When an air cylinder retracts, its yoke is stopped by an elastic pad that runs onto the flat 12 mm head of a fixed screw.

The pad lives in a stepped pocket in the yoke. From the pocket's floor:
- an undercut 12 mm across, 1 mm high,
- a throat 11 mm across, up to 2 mm,
- an open recess 13 mm across, up to 7.5 mm. The screw head enters this recess.

A 1 mm hole through the floor, 3.5 mm off the axis, lets the air out from under the pad.

Requirements:
- Absorb 0.15 J while 241 N of air force keeps pushing, then hold that force at rest.
- Never fill the recess: a pad with nowhere to bulge stops the yoke as hard as metal.
- Press in and change by hand, without glue.
- Greasy air, 5 to 60 °C, 10 million strokes.

One per cylinder, 5,000 a year.

Rubber hardly changes volume, so the free space around the pad matters as much as the pad. The part in the recess tapers from 11.3 to 10 mm over 4.5 mm and holds about 400 mm³. The 13 mm recess has 133 mm² of area, so it would be full with 3 mm of height left, at 33 % squeeze.

The 10 mm nose stays inside the 12 mm head. At rest it carries 241 / 78.5 = 3.1 MPa, which calls for hard rubber, 90 Shore A. Nitrile stands the grease. How far the full blow squeezes it is still to be tested.

A bead 12 mm across and 1 mm high snaps into the undercut, and its 0.6 mm chamfer leads it through the throat. Above the bead the pad is 0.3 mm larger than the throat, so it sits without rattling. Compression moulding suits the shape, since the bead stretches out of the tool.

CAD program (CadQuery, mm):

```python
"""Stop pad. Foot on z = 0, with the bead that snaps into the yoke; the nose stands free in the recess."""

import cadquery as cq

LEAD = 0.3  # lead-in chamfers
PAD_SEAT_D = 11
PAD_SEAT_DEPTH = 2
BEAD_D, BEAD_W = 12, 1  # undercut that keeps the pad
PAD_GRIP, PAD_OUT, PAD_NOSE_D = 0.3, 4.5, 10  # 90 Shore A
BUFFER_R = 0.3


def half_section(*corners):
    """The face to revolve about Z, through (diameter, z) corners."""
    return cq.Workplane("XZ").polyline([(d / 2, z) for d, z in corners]).close()


top = PAD_SEAT_DEPTH + PAD_OUT
pad = (
    half_section((0, 0), (BEAD_D, 0), (BEAD_D, BEAD_W), (PAD_SEAT_D + PAD_GRIP, BEAD_W), (PAD_SEAT_D + PAD_GRIP, PAD_SEAT_DEPTH), (PAD_NOSE_D, top), (0, top))
    .revolve(360, (0, 0, 0), (0, 1, 0))
    .faces(">Z").edges("%CIRCLE").fillet(BUFFER_R)
    .faces("<Z").edges("%CIRCLE").chamfer(2 * LEAD)
)

result = pad
```
